Two sealed plastic limit switches sit on a steel plate, one at each side of a steering ring, and each needs something on top to clamp it evenly. That makes 1,200 a year.

Take the middle of the switch as origin, u pointing away from the ring and v toward a small gear. The switch is 15.9 (u) by 27.8 (v) and 10.3 high. Its two screw holes are at (5.15, -11.1) and (-5.15, 11.1), for M3x20 screws into the plate below, which need at least 6 mm of thread. The roller works at about (-15, -13) and must stay free. The gear, 72 mm across, is centred at (-9.5, 73.6), and the ring's teeth reach to u = -22; both turn at the same height as your part. The other side of the machine is the mirror image. Loads are only screw force and the odd knock.

This is a flat clamp, laser cut from 3 mm S355 and painted. Under an M3x20 screw, 3 mm of plate and 10.3 of switch leave 6.7 mm for the thread below.

The screws' heads press on steel, which spreads their force over the plastic body. The two holes are 3.4 mm and nothing is countersunk, so both faces are alike. Turned over, the same piece fits the mirrored side, and one cutting file makes all 1,200.

The outline is a four-sided shape with 2 mm corners. Its edge slants away from the ring at the roller's end, to u = -2, and leaves the roller open. At the other end it runs on past the switch toward the gear, and keeps nearly 6 mm from the tips of its teeth.

CAD program (CadQuery, mm):

```python
"""Switch bracket."""

import cadquery as cq

CLEAR = {3: 3.4, 4: 4.5, 5: 5.5, 6: 6.6, 8: 9, 10: 11}
SWITCH_HOLE = (5.15, -11.1)
BRACKET_T, BRACKET = 3, [(-2, -16), (11, -16), (25, 41), (-14, 28)]
SWITCH_HOLES = [(k * SWITCH_HOLE[0], k * SWITCH_HOLE[1]) for k in (-1, 1)]

result = (
    cq.Workplane("XY")
    .polyline(BRACKET)
    .close()
    .extrude(BRACKET_T)
    .edges("|Z")
    .fillet(2)
    .pushPoints(SWITCH_HOLES)
    .circle(CLEAR[3] / 2)
    .cutThruAll()
)
```
